The tread is what a mecanum wheel actually stands on. Nine rollers take turns, and together they must roll like one round wheel.
- Wheel radius 40 mm. Roller axes touch a 32.5 mm radius, at 45 degrees to the wheel axis, 40 degrees apart.
- Hard nylon core: 7 mm across between two shoulders, 17.6 mm to each side of the roller's middle. The shoulders are 10 mm across and must stay off the floor.
- The wheel body leaves 8.1 mm of room round the roller's axis near the roller's middle, narrowing to 6.0 mm at the core's shoulders.
- One tread at a time carries the wheel, up to 39 N with 21 N along the roller's axis, on smooth classroom floors. It must grip and not mark them.
- It must stay on the core for the life of the wheel.
- 108,000 a year.

The outline follows from the wheel: every point of the tread that meets the floor must lie on the 40 mm radius. That gives a barrel 15 mm across in the middle, falling to 10.7 mm at 17.6 mm to either side. One arc of about 73.5 mm radius follows the exact curve within 0.01 mm, so I use the arc.

At that length the tread carries the wheel for 19.5 degrees to each side, 39 of the 40 degrees in a pitch. The missing degree lowers the wheel by less than 0.01 mm. The ends stand 0.37 mm proud of the core's shoulders and keep them off the floor.

I injection-mould TPU straight over the core. It grips, resists wear and needs no glue, since the shoulders lock it endways. The wall is 4 mm in the middle and 1.9 mm at the ends.

The part in CadQuery (millimetres):

```python
"""Roller tread."""

from math import cos, hypot, radians, sin, tan
import cadquery as cq

WHEEL_R = 40
ROLLER_ANGLE = 45
ROLLER_R = 7.5
ROLLER_CIRCLE = WHEEL_R - ROLLER_R
TREAD_SWEEP = 19.5  # each tread carries the car for this angle to both sides
CORE_D = 7


def tread_point(sweep):
    """Place along the roller and its radius there, which keep the wheel's outline on one circle."""
    u, a = radians(sweep), radians(ROLLER_ANGLE)
    return (ROLLER_CIRCLE * cos(a) ** 2 / sin(a) * tan(u) + WHEEL_R * sin(a) * sin(u),
            hypot(cos(a) * tan(u), 1) * (WHEEL_R * cos(u) - ROLLER_CIRCLE))


TREAD_END, TREAD_END_R = tread_point(TREAD_SWEEP)

result = (
    cq.Workplane("XZ")
    .moveTo(TREAD_END_R, -TREAD_END)
    .threePointArc((ROLLER_R, 0), (TREAD_END_R, TREAD_END))
    .lineTo(CORE_D / 2, TREAD_END)
    .lineTo(CORE_D / 2, -TREAD_END)
    .close()
    .revolve(360, (0, 0, 0), (0, 1, 0))
)
```
